- Closes the input side of a strain wave reducer and centres its fixed parts. Heights are from its outer face, going inward.
- A steel flange, 141.98 mm across, lies at 5 to 8.6 mm. A bearing ring of the same diameter follows. Both must sit concentric, without play.
- Inside 116 mm diameter the flange thins to a flexing diaphragm, underside at 8.3 mm, that joins a barrel of 80 mm bore.
- Shaft bearing: 68 mm outside, 12 wide, from 9 to 21 mm. It pushes outward with about 209 N.
- Shaft seal 45 x 60 x 7 at the outer face; O-ring 118 x 1.5 against the flange.
- Host: 147 h7 pilot and twelve M5 through bolts on 132 mm. The bearing ring has four M4 threads on that circle, 15 degrees from a bolt.
- Low mass matters. 3,000 a year.

Concentricity decides this part: a single rim bore of 141.95 mm takes both steel pieces, 0.03 mm tight. The rim reaches 12 mm from the outer face, so it holds the flange and reaches over the first 3.4 mm of the bearing ring, lead-in chamfers included. Outside it is 146.97 mm, which leaves 0.03 mm within h7 for the stretch of the fit; the tightest fits need gauging.

Aluminium 6061-T6 keeps it light. A solid disc would lose three quarters of its volume as chips, so at this number it is forged, then turned in two chuckings. A 75 mm boss carries the bearing inside the 80 mm barrel; its outside has 3 degrees of draft and stays as forged. The floor lies at 4 mm, well clear of the diaphragm.

The bearing stops on a 63 mm shoulder, which takes the thrust. Screw heads sink 3 mm into 8 mm counterbores, so the host's face sits flat. The O-ring groove lies inside the bolt circle.

The model, in build123d:

```python
"""Large cover."""

from math import radians, tan
from build123d import *

COVER_Z = 7  # outer face of the large cover
FLANGE_Z = COVER_Z + 5  # flexspline flange
RIM_TOP = COVER_Z + 12
LARGE_D = 147
RING_D = 142
SHAFT_D = 45
RING_FIT_D = RING_D - 0.02
COVER_PRESS = 0.03
RIM_BORE = RING_FIT_D - COVER_PRESS  # this one bore centres both the flexspline and the outer ring
RIM_D = LARGE_D - COVER_PRESS
EDGE, LEAD, ROOT = 0.3, 0.5, -0.5  # broken edge, lead-in chamfer, radius at a shoulder
CLEAR = {3: 3.4, 4: 4.5, 5: 5.5}
MOUTH = 0.2  # chamfer at the mouths of holes
OUTER_CIRCLE = 132
OUTER_BOLTS, OUTER_SCREWS = (OUTER_CIRCLE, 12, 0), (OUTER_CIRCLE, 4, 45)
BUTTON_SEAT = 8
LARGE_SINK = 3
FLANGE_BORE = 116
LARGE_BEARING = (SHAFT_D, 68, 12, 6.35, 16)  # 6909
LARGE_BEARING_Z = 16
LARGE_BEARING_TOP = LARGE_BEARING_Z + LARGE_BEARING[2]
LARGE_BOSS_D = 75
DRAFT = 3
FLOOR_D, FLOOR_Z = FLANGE_BORE - 2, FLANGE_Z - 1  # room under the diaphragm
LARGE_SEAL = (SHAFT_D, 60, 7)
SEAL_SUNK = 0.2
FLANGE_O_RING = (118, 1.5)
GROOVE_W, GROOVE_DEPTH, STRETCH = 2.1, 1.15, 1  # stretched onto their grooves' inner walls, they stay in when these face down
LARGE_SEAL_TOP = COVER_Z + SEAL_SUNK + LARGE_SEAL[2]
LARGE_COVER = [
    (LARGE_SEAL[1], COVER_Z, EDGE), (RIM_D, COVER_Z, LEAD), (RIM_D, RIM_TOP, LEAD), (RIM_BORE, RIM_TOP, LEAD),
    (RIM_BORE, FLANGE_Z, ROOT), (FLOOR_D, FLANGE_Z, 0), (FLOOR_D - 0.4, FLOOR_Z, -0.8),
    (LARGE_BOSS_D + 2 * (LARGE_BEARING_TOP - FLOOR_Z) * tan(radians(DRAFT)), FLOOR_Z, -2), (LARGE_BOSS_D, LARGE_BEARING_TOP, 0),
    (LARGE_BEARING[1], LARGE_BEARING_TOP, LEAD), (LARGE_BEARING[1], LARGE_BEARING_Z, ROOT),
    (LARGE_BEARING[1] - 5, LARGE_BEARING_Z, 0), (LARGE_BEARING[1] - 5, LARGE_SEAL_TOP + 1, ROOT),
    (LARGE_SEAL[1] - 3, LARGE_SEAL_TOP + 1, 0), (LARGE_SEAL[1] - 3, LARGE_SEAL_TOP, 0), (LARGE_SEAL[1], LARGE_SEAL_TOP, ROOT)]


def half_section(corners):
    """The sketch of a turned piece, with its chamfers and radii."""
    with BuildSketch() as sketch:
        Polygon(*[(d / 2, z) for d, z, _ in corners], align=None)
        for d, z, edge in corners:
            corner = sketch.vertices().sort_by_distance((d / 2, z, 0))[0]
            if edge > 0:
                chamfer(corner, edge)
            elif edge < 0:
                fillet(corner, -edge)
    return Plane.XZ * sketch.sketch.face()


def on_circle(pattern):
    circle, count, first = pattern
    return PolarLocations(circle / 2, count, first)


def from_below(z):
    return Locations(Plane((0, 0, z), x_dir=(1, 0, 0), z_dir=(0, 0, -1)))


def groove(o_ring, z):
    """The plan of an O-ring's face groove."""
    with BuildSketch(Plane.XY.offset(z)) as sketch:
        Circle((o_ring[0] + STRETCH) / 2 + GROOVE_W)
        Circle((o_ring[0] + STRETCH) / 2, mode=Mode.SUBTRACT)
    return sketch.sketch


with BuildPart() as cover:
    revolve(half_section(LARGE_COVER), Axis.Z)
    with from_below(COVER_Z):
        with on_circle(OUTER_BOLTS):
            CounterSinkHole(CLEAR[5] / 2, CLEAR[5] / 2 + MOUTH, counter_sink_angle=90)
        with on_circle(OUTER_SCREWS):
            CounterBoreHole(CLEAR[4] / 2, BUTTON_SEAT / 2, LARGE_SINK)
            CounterSinkHole(BUTTON_SEAT / 2, BUTTON_SEAT / 2 + MOUTH, LARGE_SINK, 90)
    extrude(groove(FLANGE_O_RING, FLANGE_Z), -GROOVE_DEPTH, mode=Mode.SUBTRACT)

result = cover.part
```
